The body holds a ceramic stator and six hose fittings. Distances run forward from its rear face; angles are from horizontal, anticlockwise as seen from the front.

- Collar behind: a 24 mm nose enters 4.5, round the rotor. A slot 3 wide crosses the nose at top and bottom, from 1 to 4.5, and lets leaks out. M2.5 screws at radius 14.5, 45°, 135°, 225° and 315°; 2.5 dowel there at 290°.
- Two M2.5 cap screws at radius 18, 0° and 180°, hold the collar and must be reached from the front.
- Stator: diameter 24, from 4.5. Its front is a 20° cone that starts at 9.4. A 3 mm key pin enters from above at 8.5.
- Stator port flats: one central at 11.8; five at radius 9.4 and 10.1 forward, tilted out 20°, every 72° from straight down.
- Each port: 1/4-28, mouth 10.5 above its flat, and below the thread a 5.3 bore for a pressed insert and washer.
- Fitting thrust 315 N each. The liquid stays in the inserts.
- Leaks must drain below the rotor.
- 800 a year.

Only a leak on its way out wets this part, so it can be chosen for its threads: 6061 aluminium, black anodised with the fits masked. It is turned, and the five outer ports are cut on a tilted indexing fixture.

Outside it is 34 across, which leaves a 5 mm wall round the 24.06 chamber. The M2.5 threads sit in that wall with 1.2 of metal on either side. The front is a 20° cone, so each outer port starts on a surface square to its own axis. The stator's seat has the same angle.

Threads run 7 deep from the mouth, and the 5.3 bore continues to the stator. Two grooves of 6 diameter along the sides let a key and the 4.5 screw heads pass.

A 3 mm drain opens below the rotor, with a 2.5 vent above it so that it runs freely. Another 2.5 hole shows leakage round the port washers. The key pin has a pressed seat at the top.

CAD program (build123d, mm):

```python
"""Valve body. z = 0 is its rear face, and y is up.

Names that end in _X, and the first figure of each hole in RADIAL_HOLES, count from the back of the housing that carries the collar, 49.5 behind that face.
"""

from math import cos, radians, sin, tan
from build123d import *

LOW = (Align.CENTER, Align.CENTER, Align.MIN)
HIGH = (Align.CENTER, Align.CENTER, Align.MAX)
PITCH = {2.5: 0.45, 3: 0.5, 4: 0.7}
POINT = 0.3  # length of a drill's point, as a share of its diameter
REAM_STOCK = 0.2
REAM_ROOM = 0.6  # drilled beyond the reamer
MOUTH = 0.3  # chamfer at a hole's mouth
LEAD_IN = 0.5
DOWEL_D = 2.5
DOWEL_L = 6
HOUSING_L = 38
PAD_H = 1.4  # raised front of the housing, on which the collar stands
FRONT_X = HOUSING_L + PAD_H
THREAD_DEEP = 6
DRILLED_DEEP = 7.5
COLLAR_L = 10
BODY_D = 34
BODY_EDGE_X = 68
BODY_END_X = 71.8
BODY_BLEND = 0.5
GROOVE_D = 6
VALVE_SCREW_R = 18
PORTS = 5
PORT_ANGLES = [(270 + k * 360 / PORTS) % 360 for k in range(PORTS)]
PORT_TILT = 20
PORT_R = 13
PORT_X = BODY_EDGE_X + (BODY_D / 2 - PORT_R) * tan(radians(PORT_TILT))
PORT_THREAD = (6.35, 0.907)  # the usual 1/4-28 UNF flat-bottom port, threaded from its mouth
PORT_TAPPED = 7
PORT_MOUTH = 0.2
KEY_PIN = (3, 6)
KEY_PIN_X = 58
VENT_X = 54.2
VENT_D = 2.5
DRAIN_X = 52.3
DRAIN_D = 3
RADIAL_HOLES = (
    (VENT_X, 90, VENT_D, 5.2),  # vent over the sliding faces
    (DRAIN_X, 270, DRAIN_D, 5.2),  # drain under the rotor
    (KEY_PIN_X, 90, KEY_PIN[0] - 0.05, 6.6),  # seat of the stator's key pin
    (60, 240, VENT_D, 6.5),  # weep hole for the ports' washers
)
STATOR_D = 24
STATOR_DEEP = 10.5  # under each port's mouth
STATOR_FLAT = 0.25  # a flat for each port is ground so deep into its cone
CHAMBER_D = STATOR_D + 0.06
BODY_GAP = 0.1  # the body stands clear of the collar, so that its screws clamp the stator on the collar's nose
BODY_SCREW_R = 14.5
BODY_SCREW_ANGLES = (45, 135, 225, 315)
BODY_PIN_ANGLE = 290  # a dowel on the screws' circle clocks the body and carries the faces' torque
BODY_PIN_HOLE = (DOWEL_D + 0.03, DOWEL_L / 2 + 0.5)
COLLAR_X = FRONT_X + COLLAR_L  # its front face
BODY_X = COLLAR_X + BODY_GAP
INSERT_SEAT = 5.3  # under the thread's core, so that the insert passes the thread freely


def on_port(turn, x=0):
    """The mouth of an outer port, for a piece whose origin lies on the axis at x: local z points out of it."""
    return Rot(0, 0, turn) * Pos(PORT_R, 0, PORT_X - x) * Rot(0, PORT_TILT, 0)


def polar(r, angle):
    return r * cos(radians(angle)), r * sin(radians(angle))


BODY_SCREWS = [polar(BODY_SCREW_R, a) for a in BODY_SCREW_ANGLES]
BODY_PIN = polar(BODY_SCREW_R, BODY_PIN_ANGLE)
SEAT_DEEP = STATOR_DEEP - STATOR_FLAT
SEAT_X = BODY_END_X - SEAT_DEEP  # the flat middle of the stator's seat
SEAT_R = BODY_D / 2 - (BODY_END_X - BODY_EDGE_X) / tan(radians(PORT_TILT)) - SEAT_DEEP * tan(radians(PORT_TILT / 2))


def seat_x(r):
    """The stator's conical seat, which lies square to the outer ports, at the radius r."""
    return SEAT_X - (r - SEAT_R) * tan(radians(PORT_TILT))


def drilled(d, deep, mouth=0):
    """A drilled hole with its point, from z = 0 downward."""
    with BuildPart() as hole:
        with BuildSketch(Plane.XZ):
            rim = [(d / 2, -mouth), (d / 2 + mouth, 0)] if mouth else [(d / 2, 0)]
            Polygon((0, 0), (0, -deep - POINT * d), (d / 2, -deep), *rim, align=None)
        revolve(axis=Axis.Z)
    return hole.part


def reamed(d, deep, mouth=0):
    """A blind reamed hole, from z = 0 downward."""
    with BuildPart() as hole:
        add(drilled(round(d - REAM_STOCK, 1), deep + REAM_ROOM))
        Cylinder(d / 2, deep, align=HIGH)
        if mouth:
            Cone(d / 2, d / 2 + mouth, mouth, align=HIGH)
    return hole.part


def tapped(d, thread=THREAD_DEEP, deep=DRILLED_DEEP, mouth=MOUTH):
    """A blind tapped hole, from z = 0 downward."""
    with BuildPart() as hole:
        add(drilled(d - PITCH[d], deep))
        Cylinder(d / 2, thread, align=HIGH)
        if mouth:
            Cone(d / 2, d / 2 + mouth, mouth, align=HIGH)
    return hole.part


def corners(sketch, *points):
    return [v for v in sketch.vertices() if any(abs(v.X - x) + abs(v.Y - y) < 0.01 for x, y in points)]


def port():
    """A 1/4-28 UNF port from z = 0 downward, and under it the seat of its insert."""
    r = PORT_THREAD[0] / 2
    with BuildPart() as hole:
        Cone(r, r + 2 * PORT_MOUTH, 2 * PORT_MOUTH)
        Cylinder(r, PORT_TAPPED, align=HIGH)
        Cylinder(INSERT_SEAT / 2, STATOR_DEEP + LEAD_IN, align=HIGH)
    return hole.part


r, chamber = BODY_D / 2, CHAMBER_D / 2
seat, edge, end = SEAT_X - BODY_X, BODY_EDGE_X - BODY_X, BODY_END_X - BODY_X
with BuildPart() as body:
    with BuildSketch(Plane.XZ) as profile:
        Polygon((0, seat), (SEAT_R, seat), (chamber, seat_x(chamber) - BODY_X), (chamber, MOUTH), (chamber + MOUTH, 0), (r - MOUTH, 0), (r, MOUTH), (r, edge),
                (r - (end - edge) / tan(radians(PORT_TILT)), end), (0, end), align=None)
        fillet(corners(profile, (r, edge)), BODY_BLEND)
    revolve(axis=Axis.Z)
    with PolarLocations(VALVE_SCREW_R, 2):  # grooves let the key reach the valve's screws
        Cylinder(GROOVE_D / 2, end, align=LOW, mode=Mode.SUBTRACT)
    with Locations(Pos(0, 0, end), *[on_port(a, BODY_X) for a in PORT_ANGLES]):
        add(port(), mode=Mode.SUBTRACT)
    with Locations(*[Location((x, y, 0), (180, 0, 0)) for x, y in BODY_SCREWS]):
        add(tapped(2.5), mode=Mode.SUBTRACT)
    with Locations(Location((*BODY_PIN, 0), (180, 0, 0))):
        add(reamed(*BODY_PIN_HOLE, MOUTH), mode=Mode.SUBTRACT)
    for x, angle, d, deep in RADIAL_HOLES:
        with Locations(Rot(0, 0, angle) * Location((r, 0, x - BODY_X), (0, 90, 0))):
            add(drilled(d, deep), mode=Mode.SUBTRACT)

result = body.part
```
